- A fill for the upper room of a power module: it must hold and insulate what stands there.
- Heights are from the module's cooling face.
- Room: about 30 x 61 mm, from a plastic floor at 14.4 mm to a lid's underside at 29 mm.
- Circuit board with components: 15.3 to 20.7 mm.
- Two copper risers, 23 x 2.5 mm, pass up through the room. Their slots in the floor, 23.5 x 2.9 mm, are shut with sealant before the fill is poured. A cable may pull on each terminal with 351 N.
- Two hexagonal nut cups hang from the lid to 22.5 mm, their wells to 17.5 mm. Bolts are tightened to 9 N m.
- Two plug tabs stand on the board.
- A 3 mm lamp stands there too, on a spacer 4.4 mm thick that reaches 27.9 mm. Four trigger leads, 0.8 mm thick, come up through the floor into the board.
- Two chimneys, open at 28 mm, vent soft gel below and must stay clear.
- 15,000 fills a year.

Spanner and cable loads end up in this room, so the fill has to be hard: cast epoxy, poured round the board under vacuum so that no bubbles stay beneath it. The lid is pressed in before it cures, which bonds the cups.

The final level is 26.5 mm. That buries the hexagonal cups by 4 mm and their wells completely, so the resin backs the thin plastic when a bolt is tightened. It also grips each riser over 12 mm, and the tabs over nearly 10 mm, against pulling and plugging.

Higher would be risky. The chimneys end at 28 mm, and the remaining 1.5 mm keeps resin from running down into the gel. Differences between pours must stay within that 1.5 mm too: there are 2.5 mm of air under the lid, but resin would spill into the chimneys before it filled them.

The part in CadQuery (millimetres):

```python
"""Potting. Embeds the board, and backs the nut cups, risers and tabs against spanner and cables"""

from math import cos, radians, tan
import cadquery as cq

SIDES = (-1, 1)
DRAFT = 0.6
MODULE_H = 31
PLATE_T = 3
ROOM_W = 29.6
ROOM_L = 61
WALL = 2
FLOOR_TOP = 14.4
SEAT = (10, 8)
SEAT_PITCH = (20, 44)
VENT_AT, VENT, VENT_WALL, VENT_TOP = (13, 8), (3.2, 4.4), 1.2, 28  # two chimneys fill and vent the chips' room
CERAMIC_T = 0.63
FOIL_T = 0.3
BAR_W, BAR_T, BAR_OUT = 23, 2.5, 30  # 3.5 A/mm2 at 200 A; one section from foot to pad
BOLT_Y = 19
OVERBEND = 0.6  # room under the pad's tip and its nut, against springback
SILICON_T = 0.4
BUFFER_T = 0.7
LEAD_D, LEAD_H = 0.8, 10
GATE_AT, CATHODE_AT = (-11.5, 21), (-7.5, 23.5)
BOARD_W, BOARD_L, BOARD_T, BOARD_Z = 28.6, 53, 1.6, 15.3
LED_X = 4.8
LED_PITCH = 2.54
TAB_X, TAB_W, TAB_T, TAB_H, TAB_PIN, TAB_PIN_L = 10.5, 4.8, 0.8, 21.5, 1.2, 2.4  # IEC 61210 tab 4.8 x 0.8
TAB_SIDE = [(TAB_PIN / 2, -TAB_PIN_L), (TAB_PIN / 2, 0), (TAB_W / 2, 0), (TAB_W / 2, TAB_H - 1), (TAB_W / 2 - 1, TAB_H)]
TAB_OUTLINE = TAB_SIDE + [(-x, y) for x, y in reversed(TAB_SIDE)]
TAB_R = 0.4
EPOXY_TOP = 26.5
WELL_FLOOR = 18.6
CUP_WALL = 0.9
CUP_FLOOR = 1.1
CERAMIC_Z = PLATE_T + FOIL_T
BAR_Z = CERAMIC_Z + CERAMIC_T + FOIL_T
CHIP_Z = BAR_Z + BAR_T
CHIP_H = SILICON_T + 2 * BUFFER_T
BOARD_TOP = BOARD_Z + BOARD_T
LINE_PARTS = {"coupler": ((-8.5, 9.5), (9.4, 12.2, 3.8)), "limit": ((-9.6, 17.8), (4.6, 2.3, 1)), "bleed": ((-8.1, 20.7), (1.9, 3.4, 1)),
              "bypass": ((-11.2, 24), (4.4, 2.3, 2.6)), "damp": ((3.8, 11.4), (4.6, 2.3, 1)), "snubber": ((-1.2, 11.4), (4.6, 3.2, 2.5)),
              "varistor": ((10.2, 18.1), (6.6, 10.6, 3.4))}
INPUT_PARTS = {"guard": ((-7.9, 0), (2.3, 4.7, 2.6)), "pass": ((-4.4, 0.6), (5.6, 5, 2)), "limiter": ((0.8, 0.6), (3.8, 3.4, 1.5)),
               "bias": ((-3.4, -3), (3.4, 1.9, 1)), "sense": ((0.8, 3.3), (3.4, 1.9, 1))}
NUT = {5: (8, 4), 8: (13, 6.8)}  # flats, height
VENTS = [(s * VENT_AT[0], s * VENT_AT[1]) for s in SIDES]


def rounded(w, l, r):
    outline = cq.Sketch().rect(w, l)
    return outline.vertices().fillet(r).reset() if r else outline


def drafted(w, l, z0, z1, r=0, taper=DRAFT):
    """Block of w x l at z0, which narrows toward z1."""
    less = 2 * abs(z1 - z0) * tan(radians(taper))
    start = rounded(w, l, r)
    end = rounded(w - less, l - less, r - less / 2 if r else 0)
    return (
        cq.Workplane("XY", origin=(0, 0, z0))
        .placeSketch(start, end.moved(cq.Location((0, 0, z1 - z0))))
        .loft(ruled=True)
    )


def grown(size, by):
    return [side + 2 * by for side in size]


def block(w, l, h, at):
    """Box that stands on the point at."""
    return cq.Workplane("XY", origin=at).box(w, l, h, centered=(True, True, False))


def make_trigger_lead(at, z):
    """Upright end of the lead, from chip to board"""
    return cq.Workplane("XY", origin=(*at, z)).circle(LEAD_D / 2).extrude(LEAD_H)


def make_board():
    board = block(BOARD_W, BOARD_L, BOARD_T, (0, 0, BOARD_Z))
    opening = (
        cq.Workplane("XY", origin=(0, 0, BOARD_Z))
        .rect(*grown(VENT, VENT_WALL + 0.2))
        .extrude(BOARD_T)
        .edges("|Z")
        .fillet(1)
    )
    for x, y in VENTS:
        board = board.cut(opening.translate((x, y, 0)))
    return board


def make_control_tab():
    return (
        cq.Workplane("YZ")
        .polyline(TAB_OUTLINE)
        .close()
        .extrude(TAB_T)
        .edges("|X")
        .fillet(TAB_R)
    )


def make_led():
    """Spacer and pins of the 3 mm lamp"""
    spacer = cq.Workplane("XY").circle(2.2).extrude(11)
    pins = cq.Workplane("XY").rarray(1, LED_PITCH, 1, 2).rect(0.5, 0.5).extrude(-TAB_PIN_L)
    return spacer.union(pins)


def upper_room():
    """The room over the floor up to the epoxy's top, less the board's seats and the chimneys."""
    room = drafted(ROOM_W, ROOM_L, FLOOR_TOP, EPOXY_TOP, r=0.8, taper=-DRAFT)
    chimney = drafted(*grown(VENT, VENT_WALL), FLOOR_TOP, VENT_TOP, r=0.8)
    for x, y in VENTS:
        room = room.cut(chimney.translate((x, y, 0)))
    seat = drafted(*SEAT, FLOOR_TOP, BOARD_Z)
    for sx in SIDES:
        for sy in SIDES:
            room = room.cut(seat.translate((sx * SEAT_PITCH[0] / 2, sy * SEAT_PITCH[1] / 2, 0)))
    return room


def nut_cup(wall, floor):
    """Cup round the hexagon pocket for a terminal nut, with a well for the bolt's tip"""
    flats, nut_h = NUT[8][0], NUT[8][1] + OVERBEND
    corners = (flats + 2 * (0.2 + wall)) / cos(radians(30))
    cup = (
        cq.Workplane(cq.Plane(origin=(0, 0, MODULE_H - WALL), xDir=(1, 0, 0), normal=(0, 0, -1)))
        .polygon(6, corners)
        .extrude(nut_h + floor - WALL, taper=DRAFT)
    )
    well = cq.Solid.makeCone(
        4.3 + floor, 4.4 + floor, MODULE_H - WELL_FLOOR - nut_h + floor, cq.Vector(0, 0, WELL_FLOOR - floor)
    )
    return cup.union(cq.Workplane(obj=well))


potting = upper_room()

cup = nut_cup(CUP_WALL, CUP_FLOOR)
tab = make_control_tab()
for s in SIDES:
    riser = block(BAR_W, BAR_T, MODULE_H - BAR_Z, (0, s * (BAR_OUT - BAR_T / 2), BAR_Z))
    potting = potting.cut(riser)
    for (x, y), z in ((GATE_AT, BUFFER_T + SILICON_T), (CATHODE_AT, CHIP_H)):
        potting = potting.cut(make_trigger_lead((s * x, s * y), CHIP_Z + z + LEAD_D / 2))
    potting = potting.cut(tab.translate((s * TAB_X - TAB_T / 2, 0, BOARD_TOP)))
    potting = potting.cut(cup.translate((0, s * BOLT_Y, 0)))

potting = potting.cut(make_led().translate((LED_X, 0, BOARD_TOP)))
potting = potting.cut(make_board())

for parts, halves in ((LINE_PARTS, SIDES), (INPUT_PARTS, (1,))):
    for (x, y), room in parts.values():
        for s in halves:
            potting = potting.cut(block(*room, (s * x, s * y, BOARD_TOP)))

result = potting
```
